Inside the narrow foot of a pipette, two steel levers swing about 42° on a common axis each time the user strips the tips. They are 1.5 mm thick with 3.0 mm bores, and lie 4.45 to 5.95 mm to either side of the middle plane. The two halves of the housing carry the axis: each has a boss face 6.1 mm from that plane and a blind hole, 3.15 mm across, that ends at 8.9 mm. Each lever presses on the axis with up to 42 N. The levers must not wander inwards, where soft hoses 1.5 mm thick stand 4.5 mm in front of and behind the axis. It runs greased and indoors, and 3,000 are needed a year.

Steel levers turn on this piece, and it can itself turn in the plastic bosses, so it is free-cutting brass, which runs well in grease against either. It is turned from 5 mm bar.

The middle keeps the full 5 mm and ends 4.35 mm from the centre on both sides. These shoulders hold the levers apart: between shoulder and boss each has 1.75 mm for its 1.5 mm thickness. At 5 mm the middle still clears the hoses by 1.25 mm.

The journals are 2.95 mm, 0.05 under the levers' bores. Both are cut in one chucking, so they share one axis. The overall length of 17.2 mm leaves 0.3 mm at the bottom of each blind hole, so the housing halves can close. From lever to the middle of the boss is 2.15 mm, and 42 x 2.15 / 2.52 gives 36 MPa, which brass bears easily. Chamfered ends help the second housing half find the axle.

The model, in OpenSCAD:

```openscad
// Lever axle.

$fn = 96;

LEVER_Z = 4.45;
LEVER_BORE = 3;
AXLE_D = 5;
AXLE_END = LEVER_BORE - 0.05;
AXLE_HALF = 8.6;
AXLE_SHOULDER = LEVER_Z - 0.1;

// A round piece from its half section (diameter, z).
module turned(profile) {
    rotate_extrude()
        polygon([for (p = profile) [p[0] / 2, p[1]]]);
}

half = [
    [0, AXLE_HALF],
    [AXLE_END - 0.6, AXLE_HALF],
    [AXLE_END, AXLE_HALF - 0.3],
    [AXLE_END, AXLE_SHOULDER],
    [AXLE_D, AXLE_SHOULDER]
];

turned(concat(half, [for (i = [len(half) - 1 : -1 : 0]) [half[i][0], -half[i][1]]]));
```
